Between a robot's last reducer and its tool disc sits a hub. It must centre the disc, keep its angle and come off with ordinary keys.

Datum: the reducer's output face, looking down the vertical axis. That face is 64 mm across and stands 3 mm below the fixed housing, which is 92 mm wide. It has six M6 threads, 14 mm deep, on a 46 mm circle, and a 6 mm dowel hole midway between two of them. The disc's upper face is to lie 12 mm below the datum. It has a 60 mm recess, 2 mm deep, six M6 clearance holes on an 86 mm circle and a 6 mm dowel hole on the same circle, midway between two of them and a quarter turn clockwise from the reducer's.

The drive gives 98 N m at its peak, and the tool pulls down with 200 N. Weight matters, as the hub hangs at the end of the arm. Build rate: 300 a year.

The hub is round and light, so it is turned from 6061-T6 bar and parted off. At 104 mm across it just surrounds the disc's screws.

Its top has a 2 mm deep, 64 mm recess that centres on the reducer's output. The rim round it then stands 1 mm below the fixed housing, so nothing rubs. Underneath, a 59.97 mm spigot, 1.8 mm high, centres the disc. The disc's recess is 2 mm deep, so 0.2 mm stays free at its floor and the disc seats on the rim. A spigot of the full 2 mm would have no clearance there: it might touch first and hold the disc off the rim.

Six M6 screws go up into the reducer. Their seats are sunk 6.3 mm into the spigot's face and the heads lie 0.3 mm below it, so the disc can lie flat over them, and 7.5 mm of metal stays under each head. At 10 kN per screw and a friction of 0.15, they pass 207 N m on their 23 mm radius, twice the drive's peak. The dowels therefore only keep the angle: one to the reducer, one to the disc.

The disc's six threads go right through, 14 mm long, which suits steel screws in aluminium. A 24 mm bore saves weight.

The part in build123d (millimetres):

```python
"""Tool hub. Seats on the reducer's output at z = 0, and centres the disc by its spigot."""

import math
from typing import NamedTuple
from build123d import *

LEAD_IN = 0.5
PITCH = {3: 0.5, 4: 0.7, 5: 0.8, 6: 1, 8: 1.25, 10: 1.5, 12: 1.75, 16: 2}
CLEAR = {3: 3.4, 4: 4.5, 5: 5.5, 6: 6.6, 8: 9, 10: 11, 12: 13.5}
POINT = 0.3  # a drill's point, in diameters
RING_GROOVE = 2.65
RING_LEAD, RING_LEAD_ANGLE = 1, 30  # the cone that leads an O-ring into its bore
RING_LEAD_DEEP = RING_LEAD / math.tan(math.radians(RING_LEAD_ANGLE))
DOWEL = 6
DOWEL_IN = 9
X, Y, Z = Vector(1, 0, 0), Vector(0, 1, 0), Vector(0, 0, 1)


class Holes(NamedTuple):
    """Like holes: their mouths, the way in, size and depth. kind: drill, tap, ream, sink (flat bottom), seat (bored H7, with a lead-in), seal (a seat for a pilot with an O-ring)
    or groove (in a face, for an O-ring)."""

    at: list
    way: Vector
    d: float
    depth: float
    kind: str = "drill"
    through: bool = False
    fine: float = 0
    spare: float = 1.5  # the drill goes so far beyond the reamer

    @property
    def pitch(self):
        return self.fine or PITCH[self.d]

    @property
    def drill(self):
        """Size of the drill that goes first."""
        return round(self.d - self.pitch + 0.001, 1) if self.kind == "tap" else round(self.d - 0.2, 1) if self.kind == "ream" else self.d

    @property
    def drilled(self):
        """Depth of that drill's full diameter."""
        return self.depth + (0 if self.through else 3 * self.pitch if self.kind == "tap" else self.spare if self.kind == "ream" else 0)


def around(d, count, start=0.0):
    """Points on a bolt circle."""
    return [(d / 2 * math.cos(a), d / 2 * math.sin(a)) for a in (math.radians(start + 360 * k / count) for k in range(count))]


def grid(width, height):
    """The four corners of a rectangle."""
    return [(a * width / 2, b * height / 2) for a in (-1, 1) for b in (-1, 1)]


def on_z(z, points, centre=(0, 0)):
    return [Vector(centre[0] + u, centre[1] + v, z) for u, v in points]


def facing(at, way):
    """A place whose z axis points along way, and whose x axis stays along x where it can."""
    way = Vector(way).normalized()
    return Plane(at, x_dir=Y if abs(way.X) > 0.9 else (X - way * way.X), z_dir=way).location


def dowel_seats(at, way):
    """Reamed so that the dowels are a press fit."""
    return Holes(at, way, DOWEL - PRESS, DOWEL_IN, "ream")


def turned(*outlines):
    """A body of revolution about z from outlines of (radius, z)."""
    with BuildPart() as body:
        with BuildSketch(Plane.XZ):
            for outline in outlines:
                with BuildLine():
                    Polyline(*outline, close=True)
                make_face()
        revolve(axis=Axis.Z)
    return body.part


def cut_holes(*rows):
    """Cuts the rows of holes into the part that is being built."""
    for h in rows:
        r, small = h.d / 2, h.drill / 2
        wall = {"seat": [(r + LEAD_IN, 0), (r, LEAD_IN)], "seal": [(r + RING_LEAD, 0), (r, RING_LEAD_DEEP)]}.get(h.kind, [(r, 0)])
        if h.through or h.kind in ("sink", "seat", "seal"):
            floor = [(r, h.depth), (0, h.depth)]
        else:
            floor = [(r, h.depth), (small, h.depth), (small, h.drilled), (0, h.drilled + POINT * h.drill)]
        outline = [(r + u, h.depth / 2 + v) for u, v in (grid(RING_GROOVE, h.depth)[k] for k in (0, 2, 3, 1))] if h.kind == "groove" else [(0, 0), *wall, *floor]
        tool = turned(list(dict.fromkeys(outline)))
        with Locations(*[facing(p, h.way) for p in h.at]):
            add(tool, mode=Mode.SUBTRACT)


FIT = 0.03  # play of a pilot in its seat
PRESS = 0.02  # a bore is so much smaller than what is pressed into it
WAVE_OUTPUT = 64
WAVE_OUTPUT_BOLTS = 46
HUB_D, HUB_BORE, HUB_THICK = 104, 24, 12
HUB_BOLTS = 86
HUB_CIRCLE = around(HUB_BOLTS, 6, 30)
HUB_PILOT, HUB_RECESS = 60, 2
HUB_SPIGOT = 1.8  # lower than the disc's recess is deep, so that the disc seats on the rim
HUB_SCREWS = Holes(on_z(-HUB_THICK - HUB_SPIGOT, around(WAVE_OUTPUT_BOLTS, 6)), Z, CLEAR[6], HUB_THICK + HUB_SPIGOT, through=True)
HUB_SINKS = Holes(HUB_SCREWS.at, Z, 11, 6.3, "sink")
HUB_DISC_SCREWS = Holes(on_z(-HUB_THICK, HUB_CIRCLE), Z, 6, HUB_THICK + HUB_RECESS, "tap", True)
OUTPUT_DOWEL, DISC_DOWEL = around(WAVE_OUTPUT_BOLTS, 1, 90), around(HUB_BOLTS, 1)
HUB_DOWELS = [Holes(on_z(-HUB_THICK - HUB_SPIGOT, OUTPUT_DOWEL), Z, DOWEL - PRESS, HUB_THICK + HUB_SPIGOT, "ream", True), dowel_seats(on_z(-HUB_THICK, DISC_DOWEL), Z)]

rim, seat, pilot, c = HUB_D / 2, WAVE_OUTPUT / 2, (HUB_PILOT - FIT) / 2, LEAD_IN
with BuildPart() as hub:
    add(turned([(HUB_BORE / 2, 0), (seat, 0), (seat, HUB_RECESS - c), (seat + c, HUB_RECESS), (rim - 1, HUB_RECESS), (rim, HUB_RECESS - 1), (rim, -HUB_THICK), (pilot, -HUB_THICK),
                (pilot, c - HUB_THICK - HUB_SPIGOT), (pilot - c, -HUB_THICK - HUB_SPIGOT), (HUB_BORE / 2, -HUB_THICK - HUB_SPIGOT)]))
    cut_holes(HUB_SCREWS, HUB_SINKS, HUB_DISC_SCREWS, *HUB_DOWELS)

result = hub.part
```
